A ball nut must slide 300 mm inside an aluminium tube without turning. Design the piece that keys it there, for 20,000 actuators a year. The nut's outside is a 28 mm square with its corners turned to 36 mm, 30 mm long.

From the nut's axis, the tube's side walls stand at ±24.5 mm, its ceiling 18.3 mm up and its floor 23.5 mm down. Rails fill its four corners: they reach inward to 17.5 mm from the axis and begin 13 mm above and below it. At the rear end of the stroke, the rear 12 mm of the nut's square stand behind the tube's end, where there are no rails. The torque is 2.7 Nm while sliding at about 60 mm/s and up to 29 Nm at rest, from -40 to +85 °C, with grease. A magnet, 5 mm across and 1.5 mm thick, sits on the nut's upper flat, 24 mm from the rear end of the square, and must be able to go in after the guide.

Sliding on aluminium at low pressure suits acetal, moulded as one sleeve over the whole 30 mm of the nut's square.

Four wings reach out between the rails, 0.15 mm clear of the rails and 0.3 mm clear of the side walls at the rear end. Torque presses two opposite wings on their rails at a lever of about 21 mm: 2700 / (2 x 21) = 64 N each. Over roughly 4 x 30 mm that is about 0.5 MPa, and about 6 MPa at 29 Nm. At the rear end of the stroke only 18 mm of the wings lie between the rails, which makes it about 0.9 and 10 MPa. The 0.6 degree draft makes the rear end bear first, until the wings have worn in.

The 29 Nm at the rear end of the stroke sets the wings' thickness, 6.5 mm at their rear end. The draft leaves the 18 mm between the rails about 6.1 mm thick on average; 690 N, 3.5 mm out from the root, bends them at 690 x 3.5 x 6 / (18 x 6.1²) = 22 MPa, and acetal yields at about 35 MPa at 85 °C. Wings of 4.5 mm would be 4.1 mm thick there and bend at 48 MPa. Wings this thick cool slowly, so the mould must hold its pressure for longer, or they sink.

Heat sets their width, 48.4 mm across. At 85 °C the acetal outgrows the aluminium by 24.2 x 65 x 0.000087 = 0.14 mm a side, which leaves 0.16 mm of the 0.3 mm at each side wall. With only 0.15 mm there, as at the rails, 0.01 mm would be left, less than the mould's tolerance.

The body is a 35 mm square cut to a 42 mm circle. Full corners would touch the rails; the round ones clear them by about 1 mm. The wall over the nut's flats is about 3.5 mm at the rear.

A slot 5.1 mm wide, open to the front, lets the magnet slide in along the nut's flat.

The part in CadQuery (millimetres):

```python
"""Nut guide. A sleeve on the whole of the nut's square, with four wings that run on the tube's rails and a slot for the magnet."""

import math

import cadquery as cq

WALL = 2.5
LEAST_DRAFT = 0.6
GASKET_GAP = 0.8
X_FRONT = 38
STROKE = 300
TUBE_HALF = 27
RAIL = 13
X_CAP = 364
X_TUBE, TUBE_LENGTH = X_FRONT + GASKET_GAP, X_CAP - X_FRONT - 2 * GASKET_GAP
X_ROD = 57
X_GUIDE = 27
NUT_D = 36
NUT_SQUARE = 28
GUIDE_D, GUIDE_SQUARE, WING, WING_PLAY, MAGNET_D, MAGNET_LENGTH = 42, 35, 6.5, 0.15, 5, 1.5
SIDE_PLAY = 0.3  # at the tube's side walls; heat takes up 0.14 of it
SENSOR_SIZE = (8, 3, 14)
X_SENSORS = (X_TUBE + SENSOR_SIZE[2] / 2, X_TUBE + TUBE_LENGTH - SENSOR_SIZE[2] / 2)  # flush with the tube's ends
X_MAGNET = (sum(X_SENSORS) - STROKE) / 2  # a sensor switches 5 mm before the magnet stands under it

length = X_ROD - X_GUIDE
growth = length * math.tan(math.radians(LEAST_DRAFT))  # of each side of a drafted opening
top = cq.Location(cq.Vector(0, 0, length))


def clipped_circle(radius, square):
    return cq.Sketch().circle(radius).rect(square, square, mode="i")


sleeve = (
    cq.Workplane("XY")
    .placeSketch(clipped_circle(GUIDE_D / 2, GUIDE_SQUARE))
    .extrude(length, taper=LEAST_DRAFT)
)

y_wing = RAIL - WING_PLAY - WING / 2
wing_profile = (
    cq.Sketch()
    .push([(0, -y_wing), (0, y_wing)])
    .rect(2 * (TUBE_HALF - WALL - SIDE_PLAY), WING)
    .reset()
    .vertices()
    .fillet(1.5)
)
wings = cq.Workplane("XY").placeSketch(wing_profile).extrude(length, taper=LEAST_DRAFT)

nut = (
    cq.Workplane("XY")
    .placeSketch(
        clipped_circle(NUT_D / 2 + 0.05, NUT_SQUARE + 0.05),
        clipped_circle(NUT_D / 2 + 0.05 + growth, NUT_SQUARE + 0.05 + 2 * growth).moved(top),
    )
    .loft()
)

slot_width, slot_depth = MAGNET_D + 0.1, 2 * MAGNET_LENGTH + 0.1
magnet_slot = (
    cq.Workplane("XY", origin=(0, NUT_SQUARE / 2, X_MAGNET - MAGNET_D / 2 - X_GUIDE))
    .placeSketch(
        cq.Sketch().rect(slot_width, slot_depth),
        cq.Sketch().rect(slot_width + 2 * growth, slot_depth + 2 * growth).moved(top),
    )
    .loft()
)

result = sleeve.union(wings).cut(nut).cut(magnet_slot)
```
